- Joins a bought wheel to the drive shaft of a delivery robot.
- Datum: outer face of a hard washer, 30 mm across, on the shaft's shoulder; distances run outwards.
- Shaft: 17 mm, seat 49 mm long, with a 5 mm key 36 mm long that stands out to 10.5 mm radius. Beyond it an M12 nut is tightened to 50 N m (21 kN) on a washer 24 mm across and 2.5 mm thick.
- Wheel: its disc seats at 44 mm; 46.2 mm centre hole, 3 mm thick, four 9 mm holes on a 70 mm circle.
- Speed sensor: a magnetic ring, 40 mm bore, 8 mm wide, must sit from 2 to 10 mm.
- Torque: up to 60 N m, when the brake holds.
- Rain and salt-free spray. 20 a year.

Torque enters by the key: 60 N m at 8.5 mm radius is 7.1 kN, on a flank of 36 × 2 mm, or 98 MPa. The nut's 21 kN presses the inner end over about 450 mm² with 47 MPa, and the outer end, under the nut's smaller washer, over about 200 mm² with 105 MPa. 6061-T6 yields near 240 MPa, so aluminium carries all three and saves weight against steel.

The hub is turned from bar. A 40 mm barrel takes the sensor ring and runs out to a flange 90 mm across and 12 mm thick, whose face lies at 44 mm for the wheel disc. Four M8 threads go right through the flange, so the wheel comes off without touching the shaft nut. A pilot of 45.9 mm centres the wheel.

At 50 mm the hub is 1 mm longer than the shaft's seat, so the nut always clamps the hub and never bottoms on the shaft. The keyway is broached through the whole bore. The hub stays bare, as 6061 stands up to salt-free spray.

The part in build123d (millimetres):

```python
"""Driven hub."""

import math
from build123d import *

WHEEL_PCD = 70
WHEEL_PILOT = 46
FLANGE_D = 90
FLANGE_T = 12
WHEEL_BOLTS = [(WHEEL_PCD / 2 * math.cos(math.radians(a)), WHEEL_PCD / 2 * math.sin(math.radians(a))) for a in range(45, 360, 90)]
SHAFT_D, KEY_W, KEY_OUT = 17, 5, 10.8  # DIN 6885 key
HUB_LENGTH = 50
HUB_BARREL_D = 40
HUB_BARREL = 32


def outline(points, plane=Plane.XY):
    """A polygon through (u, v) or (u, v, corner radius)."""
    corners = [p[:2] for p in points]
    if sum(a[0] * b[1] - a[1] * b[0] for a, b in zip(corners, corners[1:] + corners[:1])) < 0:
        corners.reverse()
    with BuildSketch(plane) as s:
        Polygon(*corners, align=None)
        for p in points:
            if len(p) > 2 and p[2]:
                fillet(s.vertices().sort_by_distance((p[0], p[1], 0))[0], p[2])
    return s.sketch


def turned(points):
    """Half section (radius, z) of a round piece."""
    return outline(points, Plane.XZ)


def holes(*groups, plane=Plane.XY):
    """Circles, given as (diameter, centres)."""
    with BuildSketch(plane) as s:
        for d, centres in groups:
            with Locations(*centres):
                Circle(d / 2)
    return s.sketch


def keyed_bore():
    with BuildSketch() as s:
        Circle(SHAFT_D / 2)
        Rectangle(KEY_OUT, KEY_W, align=(Align.MIN, Align.CENTER))
    return s.sketch


r, pilot, end, top = HUB_BARREL_D / 2 - 0.02, WHEEL_PILOT / 2 - 0.05, HUB_LENGTH, HUB_BARREL + FLANGE_T
b = SHAFT_D / 2
with BuildPart() as p:
    revolve(turned([(b + 0.3, 0), (r - 0.5, 0), (r, 0.5), (r, HUB_BARREL), (FLANGE_D / 2, HUB_BARREL), (FLANGE_D / 2, top), (pilot, top), (pilot, end - 1), (pilot - 1, end), (b + 0.3, end), (b, end - 0.3), (b, 0.3)]))
    extrude(keyed_bore(), end, mode=Mode.SUBTRACT)
    extrude(holes((8, WHEEL_BOLTS)), end, mode=Mode.SUBTRACT)

result = p.part
```
